We need the roof skin of a six-rotor drone, 150 a year, for flight in rain. An inner frame takes the arm loads.

Measure from the centre of the arm plane, z up, nose toward −y. The belly skin ends at z = 0, and a 0.1 mm glue line lies above it. Six arm sockets of 41.4 mm leave every 60° from +x, to be gripped from radius 288 to 304. Each has two M3 threads at radius 293, 45° either side of straight up.

A separate hatch, 230 mm wide, covers y = −190 to 180, with corners of R80 in front and R95 behind. It lies on a foam gasket 6 mm wide, set 3.5 mm in from its edge, and its four screws stand at (±83, −155) and (±76, 110). Battery packs 90 × 200 mm, which stand in pairs 182 mm wide about the centre and whose straps reach z = 72, and an electronics deck 158 mm wide pass through below it.

An antenna pylon with a 12 mm stem stands at (0, 218). Optional masts need M8 at (±248, 0), from a nut glued under the skin; while no mast is fitted, a screwed cap on a rubber washer keeps the rain out.

This is a light cover with a large opening, so I form it from ABS with a 1.6 mm wall and rout the opening afterwards. It ends 0.1 mm above the arm plane to leave the glue line.

The opening sits 18 mm inside the hatch's edge. That leaves a lap wide enough for the gasket and an opening 194 mm across, which passes the 158 mm deck and, with 6 mm to spare on each side, the 182 mm pair of packs. The rear screws stand further in than the lap reaches, and the front ones close to its edge, so a rounded ear of R9 carries each 5 mm rivet-nut hole. The rear ears reach in to y = 101, which clears the packs' ends by 1 mm. The hatch lies on top, because a fine recess would not form cleanly.

A ridge runs along the roof, with a valley on each side that deepens toward the tail. Bosses 26 mm across give the masts a level seat with 8.4 mm holes. The pylon's stem gets 12.4 mm, and the socket screws 4 mm for shrinkage.

The model, in CadQuery:

```python
"""Upper shell."""

import math
import cadquery as cq

ROTORS = [(240, 1, -26), (180, -1, 86), (120, 1, 29), (60, -1, -32), (0, 1, 100), (300, -1, 26)]
BEARINGS = [r[0] for r in ROTORS]
SIDES = (-1, 1)
WALL = 1.6
SEAM = 0.1
STUB_HOLE = 4  # leaves the stub screws room for the shells' shrinkage
HULL = [(0, -357, 0, 0), (28, -346, 19, 19), (55, -321, 36, 37), (82, -288, 51, 53), (107, -247, 64, 67),
        (128, -193, 76, 78), (142, -120, 85, 86), (149, -40, 90, 89), (150, 30, 92, 89), (147, 92, 91, 88),
        (138, 150, 88, 85), (121, 196, 82, 78), (94, 232, 67, 62), (54, 255, 41, 37), (0, 264, 0, 0)]
HULL_FULL = 0.62  # 0 is an ellipse, 1 a full shoulder
RIDGE_H, RIDGE_W = 11, 22
VALLEY_DEPTH, VALLEY_X, VALLEY_W = (3, 17), 31, 22  # depth at the front and at the tail
BELLY, BELLY_ROUND = 70, 20  # flat underside
STUB_R, STUB_ROOT, STUB_END, STUB_BLEND = 22.5, 190, 304, 10
WING = [(95, -258, 136, 47), (125, -231, 106, 42), (155, -194, 82, 37), (192, -138, 60, 32), (226, -77, 46, 27.5),
        (247, -41, 36, 24.8), (262, -26, 27, 23.2), (280, -STUB_R, STUB_R, STUB_R), (STUB_END, -STUB_R, STUB_R, STUB_R)]
WING_BLEND = 12
MAST_BOSS = (248, 0, 34, 26)  # x, y, top, diameter: seat for a further antenna mast on each side stub
WHIP_BOSS = (202, -35, -36, 22)  # seat of the whip aerials under the wings
CAP_HOLE = 8.4
HATCH_W, HATCH_FRONT, HATCH_REAR, HATCH_CORNERS = 230, -190, 180, (80, 95)
FLANGE, EAR_R, EAR_ROUND = 18, 9, 6  # lap of the roof under it, with an ear at each screw
HATCH_SCREWS = [(s * x, y) for x, y in ((83, -155), (76, 110)) for s in SIDES]
RIVET_NUT_HOLE = 5
PYLON_Y = 218
PYLON_STEM = 12
JOINT_R = 317
STUB_SCREW_X = -24
RADIAL_SCREWS = (45, 135, 225, 315)


def sin(degrees):
    return math.sin(math.radians(degrees))


def cos(degrees):
    return math.cos(math.radians(degrees))


def polar(r, degrees):
    return r * cos(degrees), r * sin(degrees)


def ease(t):
    t = min(max(t, 0), 1)
    return t * t * (3 - 2 * t)


def facing(point, way):
    """A place whose z axis points along way."""
    return cq.Location(cq.Plane(origin=point, xDir=None, normal=way))


def radial(x, r, angle):
    """A place on a round piece along x, facing outward."""
    return facing((x, *polar(r, angle)), (0, *polar(1, angle)))


def skin(point, along, around, wall, axis):
    """A loft along axis through sections of the surface point(u, v), each moved inward by wall."""
    def inside(u, v, e=1e-4):
        normal = (point(min(u + e, 1), v) - point(max(u - e, 0), v)).cross(point(u, v + e) - point(u, v - e))
        return point(u, v) - normal.normalized() * wall

    sections = []
    for i in range(along + 1):
        ring = [inside(i / along, k / around) if wall else point(i / along, k / around) for k in range(around)]
        if i in (0, along):  # the ends are flat
            middle = sum(p.dot(axis) for p in ring) / around
            ring = [p + axis * (middle - p.dot(axis)) for p in ring]
        spline = cq.Edge.makeSpline(ring, periodic=True, parameters=list(range(around + 1)))
        sections.append(cq.Wire.assembleEdges([spline]))
    return cq.Solid.makeLoft(sections)


def row_at(rows, x):
    """The row at x, on smooth curves through the given rows."""
    k = min(max(sum(r[0] <= x for r in rows) - 1, 0), len(rows) - 2)

    def rates(i):
        a, b = rows[max(i - 1, 0)], rows[min(i + 1, len(rows) - 1)]
        return [(q - p) / (b[0] - a[0]) for p, q in zip(a, b)]

    h = rows[k + 1][0] - rows[k][0]
    t = (x - rows[k][0]) / h
    return [(1 + 2 * t) * (1 - t) ** 2 * a + t * (1 - t) ** 2 * h * p + t * t * (3 - 2 * t) * b + t * t * (t - 1) * h * q
            for a, b, p, q in zip(rows[k], rows[k + 1], rates(k), rates(k + 1))]


def hull_lines():
    """The outline in plan, once at the height of the roof and once at the depth of the keel."""
    steps = [0]
    for a, b in zip(HULL, HULL[1:]):
        steps.append(steps[-1] + math.dist(a[:2], b[:2]))
    lines = [cq.Edge.makeSpline([cq.Vector(r[0], r[1], r[k]) for r in HULL],
                                tangents=[cq.Vector(1, 0, HULL[1][k] / HULL[1][0]),
                                          cq.Vector(-1, 0, -HULL[-2][k] / HULL[-2][0])],
                                parameters=steps, scale=False) for k in (2, 3)]
    return lines, steps[-1]


HULL_LINES, HULL_LENGTH = hull_lines()


def hull_row(u):
    s = HULL_LENGTH * (0.003 + 0.994 * (u - 0.075 * sin(360 * u)))  # sections lie closer at nose and tail
    roof, keel = (line.positionAt(s, mode="parameter") for line in HULL_LINES)
    return roof.x, roof.y, roof.z, keel.z


def hull_point(u, v):
    half, y, roof, keel = hull_row(u)
    angle = 360 * v + 24 * sin(360 * v) - 6 * sin(720 * v)  # from the keel; points lie closer at the ridge
    across, up = sin(angle), -cos(angle)
    r = 1 + HULL_FULL * ease(half / 140) * ((across ** 4 + up ** 4) ** -0.25 - 1)
    x, z = half * r * across, r * up * (keel + (roof - keel) * ease(2 * up + 0.5))
    depth = VALLEY_DEPTH[0] + (VALLEY_DEPTH[1] - VALLEY_DEPTH[0]) * ease((y + 20) / 250)
    valleys = depth * sum(math.exp(-((x - s * VALLEY_X) / VALLEY_W) ** 2) for s in SIDES)
    ridge = RIDGE_H * (1 + (x / RIDGE_W) ** 2) ** -1.5
    fade = ease(up) * ease((half - 20) / 80) * ease((y + 345) / 170)  # both run out at nose and tail
    return cq.Vector(x, y, z + fade * (ridge - valleys))


def hull(wall):
    return skin(hull_point, 34, 56, wall, cq.Vector(0, 1, 0))


def wing(wall):
    def point(u, v):
        x, *row = row_at(WING, WING[0][0] + u * (STUB_END + wall - WING[0][0]))
        lead, trail, thick = (a + (b - a) * ease((x - WING[-3][0]) / 20) for a, b in zip(row, WING[-1][1:]))
        mid, half = (lead + trail) / 2, (trail - lead) / 2
        return cq.Vector(x, mid - half * sin(360 * v), -thick * cos(360 * v) * (1 + 0.6 * mid / half * sin(360 * v)))

    return skin(point, 24, 32, wall, cq.Vector(1, 0, 0))


def stub(bearing, wall):
    root = cq.Plane((*polar(STUB_ROOT, bearing), 0), (0, 0, -1), (*polar(1, bearing), 0))
    return cq.Solid.makeCylinder(STUB_R - wall, STUB_END + wall - STUB_ROOT).moved(cq.Location(root))


def boss(side, x, y, top, d, wall):
    way = math.copysign(1, top)
    cone = cq.Workplane(obj=cq.Solid.makeCone(d / 2 - wall + 2, d / 2 - wall, abs(top) - wall - 5))
    foot = cq.Plane((side * x, y, 5 * way), (1, 0, 0), (0, 0, way))
    return cone.edges(">Z").fillet(2.6 - wall).val().moved(cq.Location(foot))


def above(solid, z):
    """The part of a solid above the height z."""
    return solid.intersect(cq.Solid.makeBox(1000, 1000, 300, cq.Vector(-500, -500, z)))


def new_edges(joined, *parts):
    """The edges of a joined solid that none of its parts had."""
    old = cq.Compound.makeCompound([e for part in parts for e in part.Edges()])
    return [e for e in joined.Edges() if cq.Vertex.makeVertex(*e.positionAt(0.5).toTuple()).distance(old) > 0.01]


def blended(trunk, branches, radius):
    """Branches joined to a trunk, with a fillet where they meet."""
    joined = trunk.fuse(*branches).clean().Solids()[0]
    return joined.fillet(radius, new_edges(joined, trunk, *branches))


def opening():
    """The opening under the hatch, run through the roof."""
    plain = (
        cq.Workplane(origin=(0, (HATCH_FRONT + HATCH_REAR) / 2, 45))
        .rect(HATCH_W - 2 * FLANGE, HATCH_REAR - HATCH_FRONT - 2 * FLANGE)
        .extrude(75)
        .edges("|Z and <Y").fillet(HATCH_CORNERS[0] - FLANGE)
        .edges("|Z and >Y").fillet(HATCH_CORNERS[1] - FLANGE)
        .val()
    )
    ears = []
    for x, y in HATCH_SCREWS:
        dx, dy = 0.2 * x, math.copysign(0.15 * x, y)
        ears.append(
            cq.Workplane(origin=(x + dx, y + dy, 45))
            .slot2D(2 * math.hypot(dx, dy) + 2 * EAR_R, 2 * EAR_R, math.degrees(math.atan2(dy, dx)))
            .extrude(75)
            .val()
        )
    eared = plain.cut(*ears).Solids()[0]
    return eared.fillet(EAR_ROUND, new_edges(eared, plain, *ears))


def body(wall):
    """Fuselage, wings, stubs and bosses as one solid; with wall, the room inside."""
    trunk = above(hull(wall), wall - BELLY).Solids()[0]
    trunk = trunk.fillet(BELLY_ROUND - wall, trunk.faces("<Z").Edges())
    side_wing = wing(wall)
    trunk = blended(trunk, [side_wing, side_wing.mirror("YZ")], WING_BLEND + wall)
    trunk = blended(trunk, [stub(b, wall) for b in BEARINGS if b % 180], STUB_BLEND + wall)
    return blended(trunk, [boss(s, *b, wall) for s in SIDES for b in (MAST_BOSS, WHIP_BOSS)], 2 + wall)


def hollow_body():
    return body(0).cut(body(WALL)).clean()


def roof_point(solid, x, y):
    line = cq.Edge.makeLine(cq.Vector(x, y, 200), cq.Vector(x, y, 0))
    return max((v.Center() for v in line.intersect(solid).Vertices()), key=lambda p: p.z)


def hatch_screw_places(solid):
    """On the roof, square to it."""
    surface = max(solid.Faces(), key=lambda f: f.Area())
    points = [roof_point(solid, x, y) for x, y in HATCH_SCREWS]
    return [facing(point, surface.normalAt(point)) for point in points]


def stub_holes():
    return [(cq.Location((0, 0, 0), (0, 0, 1), b) * radial(JOINT_R + STUB_SCREW_X, STUB_R, a), STUB_HOLE)
            for b in BEARINGS for a in RADIAL_SCREWS if sin(a) > 0]


def upper_shell_holes():
    """Place and diameter of each hole."""
    x, y, top, _ = MAST_BOSS
    fuselage = hull(0)
    return [*stub_holes(), *[(p, RIVET_NUT_HOLE) for p in hatch_screw_places(fuselage)],
            *[(cq.Location((s * x, y, top)), CAP_HOLE) for s in SIDES],
            (cq.Location(roof_point(fuselage, 0, PYLON_Y)), PYLON_STEM + 0.4)]


def punches(holes):
    return [cq.Solid.makeCylinder(d / 2, d + 6).moved(place * cq.Location((0, 0, -d / 2 - 4))) for place, d in holes]


shell = above(hollow_body(), SEAM).cut(opening(), *punches(upper_shell_holes()))

result = cq.Workplane(obj=shell)
```
